An adjusting spindle in a block clamp has to turn in an end plate without travelling through it. This part keeps the spindle from moving back when the user widens the clamp; the row's own load goes the other way and never reaches it. Measured forward from the plate's front face, the spindle is plain 9 mm rod up to 12 mm, where a 10 mm thread begins, and has a 3 mm cross hole at 5.8 mm for a 14 mm long spring pin. About 0.8 mm of end play is wanted. A square tube with a 16 mm bore slides over the part, and a nut comes as close as 14 mm. The space is greased but not sealed. The clamp uses one, so 4,000 a year.

The tube's 16 mm bore limits the diameter. At 14 mm the collar clears it by 1 mm all round, and the 14 mm pin ends flush, so nothing catches as the tube passes.

The collar is 10 mm long with its cross hole in the middle, 5 mm from each face. With the spindle's hole at 5.8 mm, that leaves the 0.8 mm of end play by drilling alone, with nothing to adjust at assembly. The front face comes to 10.8 mm, short of both the thread and the nut.

The 9.1 mm bore slips over the plain rod. It is turned from free-cutting steel bar, cross-drilled in a jig and zinc plated. Both ends have 0.5 mm chamfers outside, which help the tube over it.

The part in FreeCAD (millimetres):

```python
"""Collar. Z runs forward from its rear face, which sits 0.8 mm ahead of the plate's front face."""

import FreeCAD as App
import Part
from FreeCAD import Vector

COLLAR_D = 14
COLLAR_L = 10
HUB_BORE = 9.1
PIN_D = 3
CHAMFER = 0.5

collar = Part.makeCylinder(COLLAR_D / 2, COLLAR_L)
rims = [e for e in collar.Edges if isinstance(e.Curve, Part.Circle)]
collar = collar.makeChamfer(CHAMFER, rims)
collar = collar.cut(Part.makeCylinder(HUB_BORE / 2, COLLAR_L))

pin_hole = Part.makeCylinder(
    PIN_D / 2, 2 * COLLAR_D, Vector(0, -COLLAR_D, COLLAR_L / 2), Vector(0, 1, 0)
)

result = collar.cut(pin_hole)
Part.show(result)
```
